- Carries an encoder's glass disc and a small ring magnet on the end of a motor shaft, at up to 5,000 rpm.
- Shaft: stub of 12.015 mm, 7 mm long, with an M4 thread in its end. A 2 mm pin, 2.5 mm from that end, stands out to radius 8.4 and sets the angle.
- A shim, normally 0.5 mm, lies between hub and shaft end and sets the disc's height.
- Disc: 46 x 16 x 1 mm, its near face 1.3 mm beyond the shim. It is moved sideways until its tracks run true, then bonded.
- Magnet: 12 x 8 x 3 mm, bonded directly behind the disc; it turns inside a 14 mm hole in the circuit board.
- Stray reflections disturb the optics.

Every seat here is round and shares one axis, so the hub is turned from bar. Free-cutting steel 11SMnPb30 machines fast and expands with the steel shaft, which keeps the 0.015 mm press fit alive when hot.

A 6.5 mm sleeve grips the stub, and a slot 2.05 mm wide takes the pin. A 24 mm flange backs the glass. The disc's seat is 0.15 mm smaller in radius than its bore, which leaves room to centre it and for soft adhesive. The magnet's seat has 0.1 mm.

The M4 screw's head bears on the end of the steel nose, which stands 0.2 mm beyond the magnet. The head is 7 mm across and the magnet's bore 8 mm, so the brittle ring is never clamped, and disc and magnet can go on over the head once the screw is tight. The surface is blackened against rust and stray light.

CAD program (OpenSCAD, mm):

```openscad
// Encoder hub. z = 0 lies on the shim at the shaft's end; the slot faces +x.

$fn = 96;
eps = 0.01;

STUB_D = 12;
CLOCK_D = 2;
CLOCK_PLAY = 0.05;
DISC_BORE = 16;
DISC_T = 1;
// a side: room to centre the disc by its tracks, and for soft adhesive under glass and magnet
DISC_FLOAT = 0.15;
COUNT_FLOAT = 0.1;
HUB_SLEEVE_D = 16;
HUB_SLEEVE_L = 6.5;
HUB_FLANGE_D = 24;
HUB_FLANGE_T = 2;
HUB_WEB = 1.3;
HUB_HOLE = 4.5;
HUB_SLOT_L = 4.7;  // for the shaft's pin
COUNT_BORE = 8;
COUNT_T = 3;
HUB_NOSE = HUB_WEB + DISC_T + COUNT_T + 0.2;

COUNT_SEAT_R = COUNT_BORE / 2 - COUNT_FLOAT;
DISC_SEAT_R = DISC_BORE / 2 - DISC_FLOAT;

// (radius, z)
HUB_OUTSIDE = [
    [COUNT_SEAT_R - 0.3, -HUB_NOSE],
    [COUNT_SEAT_R, 0.3 - HUB_NOSE],
    [COUNT_SEAT_R, -HUB_WEB - DISC_T],
    [DISC_SEAT_R - 0.3, -HUB_WEB - DISC_T],
    [DISC_SEAT_R, 0.3 - HUB_WEB - DISC_T],
    [DISC_SEAT_R, -HUB_WEB],
    [HUB_FLANGE_D / 2, -HUB_WEB],
    [HUB_FLANGE_D / 2, HUB_FLANGE_T - HUB_WEB],
    [HUB_SLEEVE_D / 2, HUB_FLANGE_T - HUB_WEB],
    [HUB_SLEEVE_D / 2, HUB_SLEEVE_L - 0.3],
    [HUB_SLEEVE_D / 2 - 0.3, HUB_SLEEVE_L]
];
HUB_INSIDE = [
    [STUB_D / 2 + 0.4, HUB_SLEEVE_L],
    [STUB_D / 2, HUB_SLEEVE_L - 0.4],
    [STUB_D / 2, 0],
    [HUB_HOLE / 2, 0],
    [HUB_HOLE / 2, -HUB_NOSE]
];

module hub() {
    difference() {
        rotate_extrude()
            polygon(concat(HUB_OUTSIDE, HUB_INSIDE));
        translate([HUB_SLEEVE_D / 4, -(CLOCK_D + CLOCK_PLAY) / 2, HUB_SLEEVE_L - HUB_SLOT_L])
            cube([HUB_SLEEVE_D / 2, CLOCK_D + CLOCK_PLAY, HUB_SLOT_L + eps]);
    }
}

hub();
```
